- Links two stages of a servo gearbox: a wheel fixed on it brings the torque in, its own teeth pass it on.
- Turns on a fixed steel pin, 4.46 mm, at 2,700 rpm in grease.
- Heights from its lower end; the gearbox wall is at −0.1 and the next gear on the pin starts at 5.8.
- Wheel carried: bore 5.8 mm, heights 0.1 to 2.5, 0.30 N·m at stall in both directions.
- Wheel driven: 61 teeth, module 0.4, 20 degrees, shift −0.3, thinned 0.02 mm, heights 3.0 to 5.4, centre distance 15.6 mm.
- Yearly need: 1,000.

Centres of 15.6 mm at module 0.4 give 78 teeth in all, so the pinion has 17. Its +0.3 shift balances the wheel's and raises the root circle to 6.04 mm, which leaves 0.77 mm of metal over the 4.5 mm bore.

At stall the teeth carry 0.30 / 0.0034 = 88 N. Over 2.4 mm of contact that is 92 MPa, or about 250 MPa at the root with a form factor of 2.7. Hardened 42CrMo4 takes this and wears well on the pin. The part is turned, hobbed, hardened and ground.

Below the teeth is a plain seat, 5.82 mm by 2.5 mm, for the wheel; the ends of the teeth stop it. The interference is kept to 0.02 mm because the seat's wall is only 0.66 mm and the bore closes as the wheel goes on. The teeth end at 5.7, 0.1 mm short of the next gear.

The part in CadQuery (millimetres):

```python
"""First pinion."""

from math import acos, cos, pi, radians, sin, tan
import cadquery as cq

PRESSURE_ANGLE = 20
SHIFT = 0.3                 # pinions plus, wheels minus: the distances stay standard
BACKLASH = 0.02             # off each gear of a pair
MODULE_2 = 0.4
FIRST_PINION = 17
PIN_A_D = 4.5
FIRST_H, FIRST_W = 8.4, 2.4          # the wheel carried: where it starts, and how wide; this start, FIRST_END and FIRST_FOOT count from the middle of the servo's case, the finished part from its lower end
FIRST_END = 14
FIRST_FOOT = 8.3
FIRST_SEAT = 5.8
THIN_PRESS = 0.02


def tip_radius(module, teeth, shift):
    return module * (teeth / 2 + 1 + shift)


def tooth_outline(module, teeth, shift):
    """Involute spur teeth; one tooth stands on +x."""
    alpha = radians(PRESSURE_ANGLE)
    pitch_r, base_r = module * teeth / 2, module * teeth / 2 * cos(alpha)
    tip_r, root_r = tip_radius(module, teeth, shift), module * (teeth / 2 - 1.25 + shift)
    thick = (module * (pi / 2 + 2 * shift * tan(alpha)) - BACKLASH) / (2 * pitch_r) + tan(alpha) - alpha
    low_r = max(base_r, root_r)

    def flank(r):
        a = acos(min(1, base_r / r))
        return thick - tan(a) + a

    def at(r, angle):
        return (r * cos(angle), r * sin(angle))

    radii = [low_r + (tip_r - low_r) * k / 3 for k in range(4)]
    step, half = 2 * pi / teeth, flank(low_r)
    outline = cq.Workplane("XY").moveTo(*at(root_r, -half))
    for k in range(teeth):
        mid = step * k
        if root_r < base_r:
            outline = outline.lineTo(*at(base_r, mid - half))
        outline = (
            outline
            .spline([at(r, mid - flank(r)) for r in radii[1:]], includeCurrent=True)
            .threePointArc(at(tip_r, mid), at(tip_r, mid + flank(tip_r)))
            .spline([at(r, mid + flank(r)) for r in radii[-2::-1]], includeCurrent=True)
        )
        if root_r < base_r:
            outline = outline.lineTo(*at(root_r, mid + half))
        outline = outline.threePointArc(at(root_r, mid + step / 2), at(root_r, mid + step - half))
    wire = outline.close().val()
    if root_r < base_r:
        corners = [v for v in wire.Vertices() if v.Center().Length < root_r + 0.01 * module]
        wire = wire.fillet2D(0.2 * module, corners)
    return wire


module = MODULE_2
teeth = FIRST_PINION
seat = FIRST_SEAT + THIN_PRESS
foot = FIRST_FOOT
start = FIRST_H + FIRST_W
end = FIRST_END
bore = PIN_A_D

result = (
    cq.Workplane("XY")
    .add(tooth_outline(module, teeth, SHIFT))
    .toPending()
    .extrude(end - start)
    .translate((0, 0, start - foot))
    .union(cq.Workplane("XY").circle(seat / 2).extrude(start - foot))
    .cut(cq.Workplane("XY").circle(bore / 2).extrude(end - foot))
)
```
